A control cabinet needs its lower front door. The cabinet is 800 mm wide. Heights are from the floor, sideways sizes from its middle, and depths from its front face.

- The door turns on two 5 mm pins, 391 mm to the right and 15 mm ahead of the face. The lower bracket's top is at 236 mm and carries the door. The upper bracket's underside is at 1,068.5. Welding can shift that distance by 1.1 mm.
- A drawer front begins at 1,076. The door's outer face must lie level with it, 23 mm ahead.
- A quarter-turn handle sits 382 mm to the left at 932, with a 12 mm spindle and M4 screws 50 mm above and below.
- Rubber buffers 3 mm high stop the door. A frame for a foam seal is welded inside its edge, 5.2 mm ahead of the face.
- The cabinet holds 400 V. An M6 stud for the door's earth wire is welded to its inside, 320 mm to the right at 1,000.

The shop is dusty. 12 a year.

I make it a shallow pan of 1.9 mm steel sheet, laser cut and bent. Its four edges stiffen the panel, carry the pins and give the seal's frame something to be welded to.

It is 796.2 mm wide, just inside the cabinet's 800. The edges are 20 mm deep. With the outer face 23 mm ahead, they end 3 mm from the cabinet and meet the buffers.

The height is 831 mm, against 832.5 between the brackets. Of that 1.5 mm of play, 0.4 remains if welding takes its full 1.1. Four coats of powder of about 0.08 mm each still fit into that, but leave only 0.08. So the bends may not add to the height: it is made 831 mm at most, and may be up to 0.8 less. It stands on the lower bracket, and all the play lies at the top.

The pin holes are 5.3 mm, drilled in line through the top and bottom edges. The handle needs a 14 mm hole for its spindle and two of 4.5 mm. Powder coating finishes it. The earth stud is welded on before that, and its thread and collar are masked, because coated pins don't earth a door.

The model, in CadQuery:

```python
"""Cabinet door. The origin is the middle of its outer face, with X to the left, Y up and Z toward the cabinet."""

import cadquery as cq

CLEAR = {3: 3.4, 4: 4.5, 5: 5.5, 6: 6.6, 8: 9, 10: 11, 12: 13.5, 16: 17.5}
SHEET = 1.9
CONSOLE_WIDE = 800
FRONT_DEEP = 23
CABINET_DOOR = (236, 1067)
PIVOT = (391, -15)
PIVOT_HOLE = 5.3
UP = (True, True, False)


def folded(wide, long, t, high):
    """A bent strip on z = 0 with its two sides looking along X, wide over the outside and long along Y."""
    inside = (
        cq.Workplane("XY", origin=(0, 0, t))
        .box(wide - 2 * t, long, high - t, centered=UP)
        .edges("|Y and <Z")
        .fillet(t)
    )
    return (
        cq.Workplane("XY")
        .box(wide, long, high, centered=UP)
        .edges("|Y and <Z")
        .fillet(2 * t)
        .cut(inside)
    )


def tray(a, b, t, high):
    """A pan on z = 0, a by b outside, with four sides of the same height."""
    x, y = a / 2 - (2 * t + 0.3), b / 2 - (2 * t + 0.3)
    pan = folded(a, 2 * y, t, high).union(
        folded(b, 2 * x, t, high).rotate((0, 0, 0), (0, 0, 1), 90)
    )
    # the sides run on to meet at the corners
    rims = cq.Workplane("XY", origin=(0, 0, 3 * t))
    for side in (-1, 1):
        pan = pan.union(
            rims.center(side * (a - t) / 2, 0).box(t, b - 2 * (t + 0.2), high - 3 * t, centered=UP)
        )
        pan = pan.union(
            rims.center(0, side * (b - t) / 2).box(a - 2 * (t + 0.2), t, high - 3 * t, centered=UP)
        )
    return pan


DOOR_LOCK_AT, DOOR_LOCK_SCREWS = (-382, 932), [(0, -50), (0, 50)]
FRONT_WIDE = CONSOLE_WIDE - 2 * SHEET
SPINDLE_WAY = 14

door_tall = CABINET_DOOR[1] - CABINET_DOOR[0]
door = tray(FRONT_WIDE, door_tall, SHEET, FRONT_DEEP - 3)

lock = cq.Workplane("XY", origin=(-DOOR_LOCK_AT[0], DOOR_LOCK_AT[1] - sum(CABINET_DOOR) / 2, 0))
door = door.cut(lock.pushPoints(DOOR_LOCK_SCREWS).circle(CLEAR[4] / 2).extrude(SHEET))
door = door.cut(lock.circle(SPINDLE_WAY / 2).extrude(SHEET))

pivot = cq.Workplane("XZ", origin=(-PIVOT[0], door_tall / 2, PIVOT[1] + FRONT_DEEP))
door = door.cut(pivot.circle(PIVOT_HOLE / 2).extrude(door_tall))

result = door
```
